- Fitters set a robot's shoulder to zero with a gauge pin. First they must bring the arm close by eye; this piece is the fixed mark they sight on.
- It sits on a flat cast pad, 24 mm wide and 36 mm high, 181 mm from the shoulder's axis and level with it.
- The pad has two M6 threads, 9 mm above and below its centre, 12 mm deep.
- The moving arm lies to the left of the pad, so the mark must read toward that side.
- No load, but knocks, spatter and repainting.
- One per robot, 300 a year.

A painted or scribed line would vanish under the next coat of paint, so the mark is cut into the outline: a V notch, 4 mm wide and 3 mm deep, in the middle of the left edge.

The plate covers its pad, 24 × 36 mm, and lies flat with nothing overhanging to be caught. It is 2 mm mild steel, cut by laser with its notch and holes in one go.

Two screws keep it from turning. Their 6.6 mm holes allow 0.3 mm of shift each way, or 0.1° at 181 mm, which is fine for sighting because the gauge pin sets the true zero. Corners are rounded to 2 mm.

CAD program (CadQuery, mm):

```python
"""Zero plate."""

import cadquery as cq

CLEARANCE = {3: 3.4, 4: 4.5, 5: 5.5, 6: 6.6, 8: 9, 10: 11, 12: 13.5, 16: 17.5}  # ISO 273, medium
ZERO_PLATE, ZERO_SCREWS = (24, 36, 2), [(0, -9), (0, 9)]

width, height, thickness = ZERO_PLATE

plate = (
    cq.Workplane("XY")
    .box(width, height, thickness, centered=(True, True, False))
    .edges("|Z")
    .fillet(2)
)

notch = (
    cq.Workplane("XY")
    .polyline([(-width / 2, 2), (-width / 2 + 3, 0), (-width / 2, -2)])
    .close()
    .extrude(thickness)
)
plate = plate.cut(notch)

plate = (
    plate.faces(">Z")
    .workplane(origin=(0, 0, 0))
    .pushPoints(ZERO_SCREWS)
    .hole(CLEARANCE[6])
)

result = plate
```
